- The open bin on top of a ball machine: holds up to 120 tennis balls (67 mm, 70 N), leads them to a feed disc, and lifts off by hand.
- Datum: the disc's axis and the neck face below; heights upward.
- Spigot on the neck: 242.5 mm outside, 14 high. Disc: 226 mm, top at 15; its rubber stirrer sweeps to 116 from the axis, up to 84 high.
- Three rubber-lined sockets, bore 8, tops at 2, at radius 154: one straight ahead, two 40° either side of straight back. Each takes a snap peg with an M4 screw.
- Pull handle, 160 x 26, rises through the hopper 157 behind the axis.
- A spring leaf needs a level seat at height 36.5, from 163 to 185 ahead, with two 3.5 screws 28 either side of centre and 174 ahead. From the seat its tongue slopes down toward the disc by 6°.
- The user must see how many balls are left.
- Room: 700 x 420 in plan, 345 high. Sun and dry weather.
- 3,000 a year.

A large double-curved bowl at 3,000 a year is a job for one mould, so it is black ABS, 3 mm thick. Everything releases along one straight pull: the sides lean 3°, the rear 2.5°, and the handle's window has edges that lean 4°.

The front slopes down toward the disc, and the floor meets the disc's top. Behind the disc the floor is nearly flat, which saves height but lets a few balls rest in the corners.

The 120 balls set the height of the walls. With walls and rim 65 lower, the bowl would have about 30 litres level with the rim, of which the stirrer's sweep, the handle and the leaf take 3. In a bowl only five balls wide, loose balls of 0.157 litre fill some 50% of the other 27, which makes 86; the other 34 would lie heaped above the rim and could roll off. The last 65 add about 12 litres, or 38 balls, which makes 124, and bring the rim to about 334 at the front, within the room's height. The walls spread as they rise, so the rim's outline is larger than the lower bowl's would be, by 20 at the front and 5 at the sides and rear, or the channel under it would close at the front; at about 623 x 365 the rim stays within the room.

A collar of 244 bore slips over the spigot with about 1 mm all round. Three round lugs rest on the sockets and carry the load; each has a hole for a snap peg's screw. The window is 167 x 31, so the 160 x 26 handle passes through when the hopper is lifted off.

The rim turns down by 18, which stiffens the open edge and gives the hands a hold. A slot 32 wide in the front shows the balls and is too narrow to let one out. It ends at a height of 194; balls above that are seen through the open top. Two ribs with bosses form the leaf's seat.

The model, in build123d:

```python
"""Hopper. The brief's datum lies at x = 0, y = 135, z = 405 here, and ahead is -y."""

import math
from functools import cache
from build123d import *

DOWN = (Align.CENTER, Align.CENTER, Align.MAX)
WALL, INSIDE_R, SHUT_OFF = 3, 1.5, 4  # wall, its inside corners, and the lean of an opening's edge along the pull
DRAFT = 1
CORNER_R = 20
CROWN_R = 2500
NECK_Y, NECK_Z, NECK_BLEND = 135, 405, 2
SEAT_R, SEAT_ANGLES = 154, (-90, 50, 130)  # the three lugs, which stand clear of the collar
LUG_D = 46
SEAT_H = 32
SEAT_ROUND = 4.5
GROMMET_LIP = 2
HOPPER_Z, HOPPER_HALF, HOPPER_REAR, HOPPER_SIDE_DRAFT, HOPPER_REAR_DRAFT, BILGE_R = 660, 166, 329, 3, 2.5, 70
KEEL = [(-279, 780), (-262, 715), (-246, 660), (-228, 609), (-199, 550), (-157, 495), (-99, 452), (-24, 426), (60, 417), (140, 415), (240, 416), (360, 420)]
RIM = [(-300, 746), (-250, 734), (-150, 711), (0, 692), (150, 682), (250, 687), (380, 691)]  # the rim's wavy top, high enough for 120 balls
RIM_HALF, RIM_FRONT, RIM_REAR, RIM_H, RIM_FRONT_R, RIM_REAR_R, RIM_EDGE = 187, -283, 350, 18, 91, 38, WALL + INSIDE_R  # the rim's outline, carried down its draft to the neck
SIGHT_W, SIGHT_ENDS = 32, ((-224, 599), (-84, 445))
COLLAR_Z, COLLAR_R = NECK_Z + GROMMET_LIP, 125
BAR_WINDOW = (167, 31, 292)  # width, depth and y of the pull handle's window
SHIELD_Z = 441.5
SHIELD_SEAT = (-50, -28)
SHIELD_SLOPE = 6
SHIELD_SCREW_X, SHIELD_SCREW_Y, SHIELD_RIB_END, SHIELD_PILOT = 28, -39, 2, 10
TAPPING_PILOT, TAPPING_BOSS = 2.6, 8  # for 3.5 screws
CLEAR = {3: 3.4, 4: 4.5, 5: 5.5, 6: 6.6, 8: 8.5, 10: 10.5}  # clearance holes


def tan(degrees):
    return math.tan(math.radians(degrees))


def polar(radius, degrees, about=(0, 0)):
    return (about[0] + radius * math.cos(math.radians(degrees)), about[1] + radius * math.sin(math.radians(degrees)))


def leaning(origin, along, draft):
    """The plane of a wall that leans in by draft: x runs along it, y up it and z points out."""
    return Plane(Plane(origin, x_dir=along, z_dir=Vector(along).cross(Vector(0, 0, 1))).location * Rot(-draft, 0, 0))


SEATS = [polar(SEAT_R, a, (0, NECK_Y)) for a in SEAT_ANGLES]
SHIELD_REST = Plane(Pos(0, SHIELD_SEAT[1], SHIELD_Z) * Rot(-SHIELD_SLOPE, 0, 0))  # under the leaf's tongue
SHIELD_SCREWS = [(side * SHIELD_SCREW_X, SHIELD_SCREW_Y) for side in (-1, 1)]


def hull(profile, up, side, rear, shoulder, inset):
    """A crowned dome between drafted walls, less inset all round; up is -1 for a dome that hangs, as here."""
    span, line = 200, Edge.make_spline([Vector(*p) for p in profile])
    normals = [line.tangent_at(line.param_at_point(p)).rotate(Axis.Z, -90 * up) for p in profile]
    with BuildPart() as dome:
        for x in (-span, 0, span):
            points = [Vector(*p) + n * (inset + x * x / (2 * CROWN_R)) for p, n in zip(profile, normals)]
            with BuildSketch(Plane.YZ.offset(x)):
                with BuildLine():
                    Spline(*points)
                    Polyline(points[-1], (points[-1].X, points[0].Y), points[0])
                make_face()
        loft()
        for wall in (side, leaning((-side.origin.X, 0, side.origin.Z), (0, -1, 0), math.degrees(math.asin(side.z_dir.Z)))):
            split(bisect_by=wall.offset(-inset), keep=Keep.BOTTOM)
        fillet(dome.edges().sort_by(SortBy.LENGTH)[-2:], shoulder - inset)
        split(bisect_by=rear.offset(-inset), keep=Keep.BOTTOM)
        back = dome.faces().sort_by(Axis.Y)[-1]
        fillet(back.edges().sort_by(Axis.Z)[::up][1:], CORNER_R - inset)
    return dome.part


def taper(plane, sketch, height, draft=DRAFT):
    """A prism of the sketch on that plane which narrows along its height."""
    return Solid.extrude_taper((plane * sketch).face(), plane.z_dir * height, draft)


def seats(z, up, diameter, inset):
    """The three round lugs with their ends at z, less inset all round; up is -1, as they point down."""
    radius = diameter / 2 - inset
    with BuildPart() as seat:
        Cone(radius + SEAT_H * tan(DRAFT), radius, SEAT_H, align=DOWN)
        fillet(seat.edges().sort_by(Axis.Z)[-1], SEAT_ROUND - inset)
    return [Plane((x, y, z - up * inset), x_dir=(0, 1, 0), z_dir=(0, 0, up)) * seat.part for x, y in SEATS]


def blended(dome, bosses, radius):
    """The dome with those bosses on it, each with a hollow blend round its root."""
    with BuildPart() as form:
        add(dome)
        add(bosses)
        fillet(form.edges(Select.NEW), radius)
    return form.part


def slot(length, width):
    with BuildSketch() as outline:
        SlotOverall(length, width)
    return outline.sketch


def oblong(length, width, radius):
    with BuildSketch() as outline:
        RectangleRounded(length, width, radius)
    return outline.sketch


def under_rim(drop):
    """All that lies more than drop below the wavy top of the hopper's rim."""
    with BuildPart() as room:
        with BuildSketch(Plane.YZ.offset(-250)):
            with BuildLine():
                wave = Spline(*[(y, z - drop) for y, z in RIM])
                Polyline(wave @ 1, (RIM[-1][0], 300), (RIM[0][0], 300), wave @ 0)
            make_face()
        extrude(amount=500)
    return room.part


def rim_prism(inset):
    with BuildSketch() as plan:
        with Locations((0, (RIM_FRONT + RIM_REAR) / 2)):
            Rectangle(2 * (RIM_HALF - inset), RIM_REAR - RIM_FRONT - 2 * inset)
        fillet(plan.vertices().group_by(Axis.Y)[0], RIM_FRONT_R - inset)
        fillet(plan.vertices().group_by(Axis.Y)[-1], RIM_REAR_R - inset)
    return taper(Plane.XY.offset(NECK_Z), plan.sketch, RIM[0][1] + RIM_H - NECK_Z)


def shield_seats():
    """Two ribs, each with a boss: the spring leaf is screwed to their level part, and its tongue lifts off their sloping ends."""
    front = SHIELD_SEAT[0]
    with BuildPart() as seats:
        for x, y in SHIELD_SCREWS:
            add(taper(Plane((x, (front + SHIELD_RIB_END) / 2, SHIELD_Z), x_dir=(0, 1, 0), z_dir=(0, 0, -1)), slot(SHIELD_RIB_END - front, 1.8), 20, -DRAFT / 2))
            with Locations((x, y, SHIELD_Z)):
                Cone(TAPPING_BOSS / 2, TAPPING_BOSS / 2 - 0.3, 15, align=DOWN)
        split(bisect_by=SHIELD_REST, keep=Keep.BOTTOM)
    return seats.part


@cache
def hopper_form(inset):
    """The bowl's outside, or with inset = WALL the room in it."""
    side = leaning((HOPPER_HALF, 0, HOPPER_Z), (0, 1, 0), -HOPPER_SIDE_DRAFT)
    rear = leaning((0, HOPPER_REAR, HOPPER_Z), (-1, 0, 0), -HOPPER_REAR_DRAFT)
    collar = Solid.make_cone(COLLAR_R - inset, COLLAR_R - inset + 50 * tan(DRAFT), 50, Plane((0, NECK_Y, COLLAR_Z), x_dir=(0, 1, 0)))
    with BuildPart() as form:
        add(blended(hull(KEEL, -1, side, rear, BILGE_R, inset), [collar, *seats(COLLAR_Z, -1, LUG_D, inset)], NECK_BLEND + inset))
        if inset:
            add(shield_seats(), mode=Mode.SUBTRACT)
    return form.part


def rim_form(inset):
    """The outside of the turned-down rim, or with inset = WALL the channel under it; both run on below its edge."""
    with BuildPart() as rim:
        add(rim_prism(inset))
        add(under_rim(inset), mode=Mode.INTERSECT)
        fillet(max(rim.faces(), key=lambda f: f.normal_at().Z).edges(), RIM_EDGE - inset)
    return rim.part


@cache
def round_bowl(inset):
    """All that lies under the rim's top and round the bowl's room, or with inset = WALL under the rim's channel and round the bowl."""
    with BuildPart() as block:
        add(rim_form(inset))
        add(hopper_form(WALL - inset), mode=Mode.SUBTRACT)
        fillet(block.edges(Select.NEW), RIM_EDGE - inset)
    return block.part


def sight_slot():
    a, b = (Vector(0, *end) for end in SIGHT_ENDS)
    out = Vector(0, -1, -1).normalized()
    along = Vector(1, 0, 0).cross(out)
    return taper(Plane((a + b) / 2 - out * 20, x_dir=along, z_dir=out), slot(abs((a - b).dot(along)), SIGHT_W - 1), 70, -DRAFT)


def pilots(points, z, depth):
    """Cored holes for tapping screws, down from z."""
    return [Solid.make_cone(TAPPING_PILOT / 2 - 0.05, TAPPING_PILOT / 2 + 0.1, depth, Plane((*p, z - depth))) for p in points]


def floor_openings():
    width, depth, y = BAR_WINDOW
    screws = [Solid.make_cone(CLEAR[4] / 2, CLEAR[4] / 2 + 0.1, WALL + 2, Plane((*p, COLLAR_Z - 1))) for p in SEATS]
    return [taper(Plane((0, y, COLLAR_Z)), oblong(width, depth, 10), 30, -SHUT_OFF), *screws, *pilots(SHIELD_SCREWS, SHIELD_Z, SHIELD_PILOT)]


with BuildPart() as hopper:
    add(round_bowl(0))
    add(round_bowl(WALL), mode=Mode.SUBTRACT)
    add(under_rim(RIM_H) - rim_prism(WALL + INSIDE_R), mode=Mode.SUBTRACT)
    add([sight_slot(), *floor_openings()], mode=Mode.SUBTRACT)

result = hopper.part
```
